A 32 g satellite receiver with a compass has to stand above a drone's flight controller, level and always facing the same way. The carrier for it rests on four M3 posts at (±22, ±41) from the craft's centre, y to the tail, and the receiver stands on three 22 mm masts, whose M3 screws come up from below at (0, -14) and (±9, 12). The receiver's lead drops straight down at (-18, 0) and is about 3 mm across. The carrier must not disturb the compass, and 100 are made a year.

The load is tiny, so the compass and the lead decide this part. Phenolic laminate is neither magnetic nor conducting, and a 2.5 mm plate is stiff enough for 32 g between posts 36 to 82 mm apart. It is routed in one pass with its seven 3.4 mm holes.

The plate is 92 mm long, 54 mm wide at the rear and 46 mm at the front, which leaves 5 mm from each post's centre to the edges. Between the posts it narrows to a waist about 28 mm wide, blended with a 20 mm radius. The lead passes beside the waist, so it needs no hole to be threaded through, and the receiver can be lifted off with the deck.

The mast holes keep their uneven triangle, so the receiver goes on the deck in one heading only. The waist widens again before the rear pair and leaves 6.5 mm of laminate beside them.

On four posts in a rectangle the deck would also fit turned by 180°, and the compass would then point to the tail and could send the craft the wrong way. So the two front holes lie at x = ±18, each 4 mm further in than the rear ones, and a turned deck takes two of its four screws at most. The designer of the plate that carries the posts is asked to move the two front posts in from x = ±22 to ±18 as well; the deck doesn't fit before that.

The part in CadQuery (millimetres):

```python
"""Receiver deck."""

import cadquery as cq

CLEAR = {2: 2.4, 3: 3.4, 4: 4.5, 5: 5.5}


def pair(x, y):
    return [(x, y), (-x, y)]


PLATE = 2.5
DECK_POSTS = pair(22, 41) + pair(18, -41)  # closer at the front, so that the deck fits its posts in one heading only
MASTS = [(0, -14), *pair(9, 12)]  # uneven, so that the receiver fits the deck in one heading only


def both_sides(half):
    return half + [(-x, y) for x, y in reversed(half)]


(x, y), front_x = DECK_POSTS[0], DECK_POSTS[2][0]
deck = (
    cq.Workplane("XY")
    .polyline(both_sides([(front_x + 5, -y - 5), (front_x + 5, -y + 6), (13, 0), (x + 5, y - 6), (x + 5, y + 5)]))
    .close()
    .extrude(PLATE)
)
# the waist is rounder than the other corners
deck = deck.edges("|Z").filter(lambda e: abs(e.Center().y) > 1).fillet(5)
deck = deck.edges("|Z").filter(lambda e: abs(e.Center().y) < 1).fillet(20)
deck = deck.faces(">Z").workplane(origin=(0, 0, 0)).pushPoints(DECK_POSTS + MASTS).hole(CLEAR[3])

result = deck
```
